- Holds the motor in a robot joint's strain-wave drive. 240 a year.
- Datum: joint axis; z 0 where the case meets the motor's front plate, positive to the rear.
- Housing: a 70 mm bore that centres the case, up to z 3. Twelve M3 cap screws on a 62 mm circle clamp case, front plate and gear ring to it.
- Stator: 50 mm across, z 4.7 to 21.7, bonded. Its windings stand 4 mm out at each end, 46.8 across.
- Rear shaft bearing: 19 × 5 mm, z 26.7 to 31.7, fitted from the front.
- Brake: 40 mm across, seated at z 32.7, three M3 screws on a 34 mm circle.
- The motor's leads go rearward at 22 mm radius.
- Load: the twelve screws hold the gear ring against 120 N m by friction. The motor's heat leaves through the case.

Stator and bearing must share one axis, so both seats are bored from the front in one chucking of a turned case. Aluminium 6061 carries the heat away.

The screw circle limits the outside. M3 heads on 62 mm reach in to 56.5, so the body is 54.5 across, with a 2.2 mm wall round the 50.05 mm stator bore. Behind the stator the bore steps to 48.8: a 0.6 mm shoulder to seat against, still 1 mm clear of the windings.

The end wall is 6 mm thick. It holds the bearing in 5 mm of that, in front of a 1 mm lip, and gives the brake's screws their thread. A 4.2 mm hole lets the leads out.

The flange fills the housing's bore, 3 mm thick. At a friction of 0.15 each screw must press with 120 / (12 × 0.031 × 0.15) = 2.2 kN. Under a head's 14.7 mm² that is 146 MPa, about half of what 6061-T6 bears before it yields.

The part in CadQuery (millimetres):

```python
"""Motor case. z counts from the joint's output face, so the brief's z 0 lies at CASE_Z, 49.3."""

import cadquery as cq

FIT = 0.03
LEAD_IN = 0.4
SPLINE_D = 70
SPLINE_PCD = 62
CASE_Z = 49.3
STATOR_D = 50
STATOR_Z = (54, 71)
SHAFT_SEAT = 19
SHAFT_BEARINGS = (52, 76)
BRAKE_Z = (82, 96)
BRAKE_PCD = 34

CLEARANCE = {3: 3.4, 4: 4.5, 5: 5.5, 6: 6.6, 8: 9}

SPLINE_SCREWS = 3  # class 12.9
BRAKE_SCREWS = 3
LEAD_HOLE = (0, -22)

wall, seat = SHAFT_BEARINGS[1], STATOR_D + 0.05
rim, top = (SPLINE_D - FIT) / 2, BRAKE_Z[0]

case = (
    cq.Workplane("XZ")
    .polyline([
        (seat / 2, CASE_Z + LEAD_IN),
        (seat / 2 + LEAD_IN, CASE_Z),
        (rim - LEAD_IN, CASE_Z),
        (rim, CASE_Z + LEAD_IN),
        (rim, CASE_Z + 3),
        (54.5 / 2, CASE_Z + 3),
        (54.5 / 2, top - LEAD_IN),
        (54.5 / 2 - LEAD_IN, top),
        (16 / 2, top),
        (16 / 2, wall + 5),
        (SHAFT_SEAT / 2, wall + 5),
        (SHAFT_SEAT / 2, wall + LEAD_IN),
        (SHAFT_SEAT / 2 + LEAD_IN, wall),
        (48.8 / 2, wall),
        (48.8 / 2, STATOR_Z[1]),
        (seat / 2, STATOR_Z[1]),
    ])
    .close()
    .revolve(360, (0, 0, 0), (0, 1, 0))
)

spline_holes = (
    cq.Workplane("XY", origin=(0, 0, CASE_Z))
    .polarArray(SPLINE_PCD / 2, 0, 360, 12)
    .circle(CLEARANCE[SPLINE_SCREWS] / 2)
    .extrude(3)
)
brake_threads = (
    cq.Workplane("XY", origin=(0, 0, wall))
    .polarArray(BRAKE_PCD / 2, 90, 360, 3)
    .circle(BRAKE_SCREWS / 2)
    .extrude(top - wall)
)
lead_hole = (
    cq.Workplane("XY", origin=(0, 0, wall))
    .moveTo(*LEAD_HOLE)
    .circle(4.2 / 2)
    .extrude(top - wall)
)

result = case.cut(spline_holes).cut(brake_threads).cut(lead_hole)
```
